- Lime neck piece between the torso and head of a small clay figure; fitted moist.
- Datum: body centre line, z up, y to the back.
- Below: a plastic core with its top at z 39.6. Round it the red torso leaves an oval opening, 24.6 mm wide and 27 mm deep, up to its flat top at z 41.2.
- That flat top reaches 14.8 mm to each side and 16.3 mm to front and back.
- Above: the head, resting at z 47.6 and centred at y −0.9. Its underside is 21.4 × 20 mm, and it widens to 28.8 mm just above.
- The head has an oval peg, 11 mm wide, 14.3 mm deep and 3 mm long, that narrows by 8 degrees a side.
- The head must face forward and not slide while drying.
- 100,000 a year.

Two soft joints have to stay in place for as long as the clay dries, so I key both. A plug under the collar drops 1.6 mm into the torso's opening and rests on the core. On top is an oval socket for the head's peg. Being oval, it also stops the head from turning. There are 5 mm of clay left between the socket and the core.

The outside fills the torso's flat top, 29.6 mm wide, and tapers to 28.6 mm. Its upper end is nearly round and sits 0.9 mm forward, to follow the head. The top edge is rounded by 1.6 mm, so a clean groove shows under the chin.

It is foam clay, pressed from a weighed charge in a mould that parts at the widest line.

The part in CadQuery (millimetres):

```python
"""Collar."""

import math
import cadquery as cq


def rise(length, angle):
    return length * math.tan(math.radians(angle))


SKIN = 1
CASE_TOP = 38.6
OVAL = 1.1
CORE_TOP = CASE_TOP + SKIN
NECK_R = 12.4
BAND_TOP = 41.2
COLLAR_R, COLLAR_TOP = 14.8, 47.6
PEG_OVAL = 1.3
PEG_DRAFT = 8
NECK_PEG = (11, 3)
HEAD_Y = -0.9


def turned(outline, oval=1, foot_fillet=0):
    """A solid of revolution from corners (r, z), stretched along y."""
    body = cq.Workplane("XZ").polyline(outline).close().revolve(360, (0, 0, 0), (0, 1, 0))
    if foot_fillet:
        body = body.faces("<Z").edges("%CIRCLE").fillet(foot_fillet)
    stretch = cq.Matrix([[1, 0, 0, 0], [0, oval, 0, 0], [0, 0, 1, 0]])
    return cq.Workplane(obj=body.val().transformGeometry(stretch))


def peg(width, length):
    """An oval peg that points down from the origin."""
    return turned(
        [(0, 0), (0, -length), (width / 2 - rise(length, PEG_DRAFT), -length), (width / 2, 0)],
        PEG_OVAL,
        foot_fillet=0.4,
    )


NECK = (0, HEAD_Y, COLLAR_TOP)

collar = (
    cq.Workplane("XY", origin=(0, 0, BAND_TOP))
    .ellipse(COLLAR_R * OVAL, COLLAR_R, rotation_angle=90)
    .workplane(offset=COLLAR_TOP - BAND_TOP)
    .center(0, HEAD_Y)
    .ellipse((COLLAR_R - 0.5) * 1.02, COLLAR_R - 0.5, rotation_angle=90)
    .loft(ruled=True)
    .edges(">Z")
    .fillet(1.6)
    .union(turned([(0, CORE_TOP), (NECK_R - 0.2, CORE_TOP), (NECK_R - 0.1, BAND_TOP), (0, BAND_TOP)], OVAL))
    .cut(peg(*NECK_PEG).translate(NECK))
)

result = collar
```
